The toothed bucket of a palm-sized loader, which also carries a grapple. Datum: the upright face of its mount; x forward, z up from the bucket's lower rear corner, y from the middle, in mm. The ground is at z -0.4.

- Mount: two 2.6 screws at y ±22.5, z 19.6. Two lips, 14 wide at y ±11, stand out 1.6 from z 29.1 to 32.1 and take the weight.
- Tilt axis: x -11.5, z 13.1. A servo tab at y 0.9 to 3.4 reaches 12.4 from this axis, and the bucket swings past it.
- Grapple: hinge at x 0.3, z 37.3, with ears outward from y ±35.3 and 2.6 screws from outside.
- Grapple's rod: pivots on a 2.6 screw in the right side at x 12.3, z 28.9, and pulls with up to 40 N. Its inner end is at y -41.7.
- Load: 50 g, 62 × 43 × 22, resting against the back.
- 50 a year.

The load is 62 mm long and lies across, so the bucket is 83 mm wide outside and 78.6 inside, and 49 mm deep. The floor rises by 11° from the mount's face, which helps to keep the load at the back. The load doesn't slide there by itself, since that takes friction under 0.19 and plastic on PLA has about 0.3; the grapple pushes it home as it closes. It is printed in PLA on this floor; the cheeks rise upright, and the back wall leans only 11°.

Floor, cheeks and back are 2 to 2.4 mm thick. The lip is bevelled to 0.6 mm and cut into eight teeth with 4 mm tips. Panels sunk by 0.4 mm mark the cheeks.

Along the top of the back a rail adds 1.6 mm, because the pockets for the mount's lips are 1.8 mm deep and would leave little of the wall. The screws below then only hold the bucket on. Their holes are 3.2 mm, which leaves 0.3 mm around them, because the pockets leave 0.2 mm above the lips: 2.9 mm holes would leave only 0.15 mm, and the screws would take the weight before the lips do.

The servo's tab reaches further than the 11.5 mm to the back wall, so a relief of 1.4 mm lets it pass. Lugs 6 mm long take the hinge screws, and a boss behind the right cheek gives the rod's screw 6.2 mm of depth.

CAD program (build123d, mm):

```python
"""Bucket. The origin is at the heel, x along the floor; the back wall leans forward."""

import math
from build123d import *

LEFT = (0, 1, 0)
RIGHT = (0, -1, 0)
SIDES = (-1, 1)  # right, left
RUN = 0.4
PUSH = 0.2  # push fit, across
SCREW, PILOT, LOOSE = 2.6, 2.0, 3.2  # tapping screw, its pilot hole, and a hole wide enough that the mount's lips bear before the screw
PILOT_DEPTH = 7
TAB_UNDER = 16.5
TAB_T = 2.5
TILT = (81.5, 13.5)
TILT_SERVO_Y = -15.6
MOUNT_TOP = 19
MOUNT_LIP_Y, MOUNT_LIP_W, MOUNT_LIP_H, MOUNT_LIP = 11, 14, 3, 1.6
BUCKET_SCREW_Y, BUCKET_SCREW_Z = 22.5, 20
HEEL, BUCKET_LEAN = (93, 0.4), 11
BUCKET_Y, BUCKET_WALL, BUCKET_SIDE, BUCKET_FLOOR = 41.5, 2.4, 2.2, 2
BUCKET_H, BUCKET_TOP, BUCKET_CHEEK, BUCKET_LIP, BUCKET_DEPTH = 33.3, 11, 41, 44.5, 49
BUCKET_TEETH, BUCKET_TOOTH_ROOT, BUCKET_TOOTH_TIP = 8, 7.5, 4
PANEL_RIM, PANEL_DEPTH = 2.2, 0.4
RAIL_W, RAIL_H, RAIL_T = 41, 4.6, 1.6
TAB_RELIEF = 1.4  # room for the tilt servo's tab
HINGE = (93.3, 37.7)
HINGE_R = 3.5
TINES, TINE_W, TINE_PITCH = 4, 10, 23
GRAPPLE_Y = ((TINES - 1) * TINE_PITCH + TINE_W) / 2
HINGE_EAR, HINGE_LUG = 4.2, 6
ANCHOR = (105.3, 29.3)
ROD_END_R = 3.3
ANCHOR_BOSS = 4


def polar(radius, angle, centre=(0, 0)):
    return (centre[0] + radius * math.cos(math.radians(angle)), centre[1] + radius * math.sin(math.radians(angle)))


def turned(point, angle, origin=(0, 0)):
    """A profile's point, turned about the profile's origin, which lies at origin."""
    return polar(math.hypot(*point), bearing((0, 0), point) + angle, origin)


def bearing(start, end):
    return math.degrees(math.atan2(end[1] - start[1], end[0] - start[0]))


def less(point, origin):
    return (point[0] - origin[0], point[1] - origin[1])


def xyz(point, y):
    return (point[0], y, point[1])


def side(y):
    """The plane for a side profile at y."""
    return Plane.XZ.offset(-y)


def facing(point, way, along=None):
    """A place whose z points along way."""
    return Plane(origin=point, z_dir=way, x_dir=along).location


def block(x, y, z, mode=Mode.ADD):
    """A box between two x, two y and two z."""
    with Locations((sum(x) / 2, sum(y) / 2, sum(z) / 2)):
        Box(abs(x[1] - x[0]), abs(y[1] - y[0]), abs(z[1] - z[0]), mode=mode)


def bore(point, way, d, depth):
    """A hole that opens toward way."""
    with Locations(facing(point, way)):
        Cylinder(d / 2, depth, align=(Align.CENTER, Align.CENTER, Align.MAX), mode=Mode.SUBTRACT)


upright = Rot(0, BUCKET_LEAN, 0)  # features of the back wall are placed square to it
on_back = lambda x, z: turned((x, z), -BUCKET_LEAN)
normal, hinge, anchor = xyz(on_back(1, 0), 0), less(HINGE, HEEL), on_back(*less(ANCHOR, HEEL))
outline = [(0, 0), (BUCKET_CHEEK + 2, 0), (BUCKET_CHEEK, BUCKET_FLOOR), on_back(BUCKET_TOP, BUCKET_H), on_back(0, BUCKET_H)]
inner = BUCKET_Y - BUCKET_SIDE
with BuildPart() as part:
    with BuildSketch(side(0)):
        Polygon(*outline, align=None)
    extrude(amount=BUCKET_Y, both=True)
    with BuildSketch(side(0)):
        Polygon((6, BUCKET_FLOOR), (BUCKET_DEPTH, BUCKET_FLOOR), on_back(BUCKET_DEPTH, BUCKET_H + 1), on_back(BUCKET_WALL, BUCKET_H + 1), on_back(BUCKET_WALL, 6), align=None)
    extrude(amount=inner, both=True, mode=Mode.SUBTRACT)

    # Bevelled lip and teeth
    with BuildSketch(side(0)):
        Polygon((BUCKET_CHEEK, 0), (BUCKET_DEPTH, 0), (BUCKET_DEPTH, 0.6), (BUCKET_CHEEK, BUCKET_FLOOR), align=None)
    extrude(amount=BUCKET_Y, both=True)
    pitch = (2 * BUCKET_Y - BUCKET_TOOTH_TIP) / (BUCKET_TEETH - 1)
    with BuildSketch():
        wide, narrow = (pitch - BUCKET_TOOTH_TIP) / 2, (pitch - BUCKET_TOOTH_ROOT) / 2
        with GridLocations(0, pitch, 1, BUCKET_TEETH - 1):
            Polygon((BUCKET_LIP, -narrow), (BUCKET_DEPTH, -wide), (BUCKET_DEPTH, wide), (BUCKET_LIP, narrow), align=None)
    extrude(amount=BUCKET_FLOOR, mode=Mode.SUBTRACT)

    # Rail along the top of the back wall, which holds the pockets for the mount's lips
    with BuildSketch(side(0)):
        Polygon(*[on_back(x, z) for x, z in ((1, BUCKET_H - RAIL_H - 2.5), (BUCKET_WALL, BUCKET_H - RAIL_H - 2.5), (BUCKET_WALL + RAIL_T, BUCKET_H - RAIL_H), (BUCKET_WALL + RAIL_T, BUCKET_H), (1, BUCKET_H))], align=None)
    extrude(amount=RAIL_W / 2, both=True)
    top, tab = TILT[1] + MOUNT_TOP - HEEL[1], TILT_SERVO_Y + TAB_UNDER
    for way in SIDES:
        with BuildSketch(side(way * MOUNT_LIP_Y)):
            deep, low = MOUNT_LIP + PUSH, top - MOUNT_LIP_H - PUSH / 2
            Polygon(*[on_back(x, z) for x, z in ((0, low), (deep, low), (deep, top - MOUNT_LIP), (0, top + PUSH))], align=None)
        extrude(amount=(MOUNT_LIP_W + PUSH) / 2, both=True, mode=Mode.SUBTRACT)
    with Locations(upright):
        block((0, TAB_RELIEF), (tab - 0.6, tab + TAB_T + 0.6), (TILT[1] - HEEL[1] - 6, TILT[1] - HEEL[1] + 6), Mode.SUBTRACT)

    for way in SIDES:
        out = (0, way, 0)
        # Lug for the grapple's hinge
        lug = way * (GRAPPLE_Y - HINGE_EAR - RUN + 0.1)
        with BuildSketch(side(lug)):
            with Locations(on_back(*hinge)):
                Circle(HINGE_R - 0.3)
            Polygon(*[on_back(x, z) for x, z in ((0, BUCKET_H - 6), (BUCKET_WALL, BUCKET_H - 6), (hinge[0] + HINGE_R - 0.3, BUCKET_H - 2), (hinge[0] + HINGE_R - 0.3, hinge[1]), polar(HINGE_R - 0.3, 215, hinge), (0, BUCKET_H - 3))], align=None)
        extrude(amount=HINGE_LUG, dir=(0, -way, 0))
        bore(xyz(on_back(*hinge), lug), out, PILOT, HINGE_LUG)
        # Sunk panel in the cheek
        with BuildSketch(side(way * BUCKET_Y)):
            Polygon(*outline, align=None)
            offset(amount=-PANEL_RIM, kind=Kind.INTERSECTION)
            with Locations(anchor):
                Circle(ROD_END_R + 0.5, mode=Mode.SUBTRACT)
        extrude(amount=PANEL_DEPTH, dir=(0, -way, 0), mode=Mode.SUBTRACT)
        bore(xyz(on_back(BUCKET_WALL, BUCKET_SCREW_Z - HEEL[1]), way * BUCKET_SCREW_Y), normal, LOOSE, BUCKET_WALL)

    # Boss for the rod's screw, inside the right cheek
    with Locations(facing(xyz(anchor, -inner), LEFT)):
        Cylinder(SCREW, ANCHOR_BOSS, align=(Align.CENTER, Align.CENTER, Align.MIN))
    with BuildSketch(Plane.YZ.offset(anchor[0])):
        with Locations((-inner, anchor[1])):
            Polygon((0, 0), (0, -SCREW - ANCHOR_BOSS), (ANCHOR_BOSS, -SCREW), (ANCHOR_BOSS, 0), align=None)
    extrude(amount=SCREW, both=True)
    with Locations(facing(xyz(anchor, -BUCKET_Y), LEFT)):
        Cylinder(ROD_END_R + 0.5, BUCKET_SIDE, align=(Align.CENTER, Align.CENTER, Align.MIN))
    bore(xyz(anchor, -BUCKET_Y), RIGHT, PILOT, PILOT_DEPTH)

result = part.part
```
